When a robot's elbow straightens too far, a lug on the elbow comes down on a steel block. Something between them must take the blow.

Positions are from the elbow axis, with the arm straight:
- The seat under the lug is 85 mm behind the axis and 23 mm above it, facing down. It has a hole 5 mm across and 9 mm deep.
- The block's top is 5 mm above the axis.

Requirements:
- No contact until the elbow is 1° past straight.
- Stand the drive's peak torque of 178 N m without lasting damage.
- In a runaway take 70 J, with less than 20 kN on the lug. It may be spent by that, and is then replaced.
- It must stay in place in any position of the arm.
- 400 a year.

The drive presses with 178 / 0.085 = 2.1 kN, and a crash brings 70 J. There are only 18 mm of height for both, and soft metal that upsets takes far more energy for its volume than a spring or rubber. So I use a plug of soft aluminium, which upsets once.

The head is 10 mm across. At about 105 N/mm² its 78.5 mm² yield at 8.2 kN, four times the drive's push. It is 16 mm long, which leaves 2 mm to the block, so they meet at about 1.3°.

Upset by 7 mm, from 16 to 9, it takes 1257 mm³ × 105 × ln(16/9) = 76 J. Its section has then grown to 140 mm², and the force to about 15 kN. With friction at its ends and some hardening, it takes about 90 J and ends at 18 kN.

A shank of 4.95 mm, 8 mm long, is glued into the hole, and the shoulder of the head carries the load. It is turned from 1050-H14 bar, with its edges broken.

The part in FreeCAD (millimetres):

```python
"""Straight buffer, drawn upside down: its shoulder, which lies on the lug's seat, is at z = 0, and its head rises along +z, which points down in the straight arm."""

import FreeCAD as App
import Part
from FreeCAD import Vector

LEAD_IN = 0.5
STRAIGHT_BUFFER, BUFFER_SHANK = (10, 16), (5, 8)  # diameters and lengths; upset by 7 mm, it takes 90 J and ends at 18 kN


def chamfered(points):
    """A half section in which a third number breaks that corner."""
    out = []
    for before, p, after in zip(points[-1:] + points, points, points[1:] + points[:1]):
        here = Vector(p[0], 0, p[1])
        if len(p) == 3:
            out += [here + (Vector(q[0], 0, q[1]) - here).normalize() * p[2] for q in (before, after)]
        else:
            out.append(here)
    return out


STRAIGHT_BUFFER_SECTION = [(0, -BUFFER_SHANK[1]), (BUFFER_SHANK[0] / 2 - 0.025, -BUFFER_SHANK[1], 0.3), (BUFFER_SHANK[0] / 2 - 0.025, 0), (STRAIGHT_BUFFER[0] / 2, 0, 0.3),
                           (STRAIGHT_BUFFER[0] / 2, STRAIGHT_BUFFER[1], LEAD_IN), (0, STRAIGHT_BUFFER[1])]

section = chamfered(STRAIGHT_BUFFER_SECTION)
profile = Part.Face(Part.makePolygon(section + section[:1]))

result = profile.revolve(Vector(0, 0, 0), Vector(0, 0, -1), 360)
Part.show(result)
```
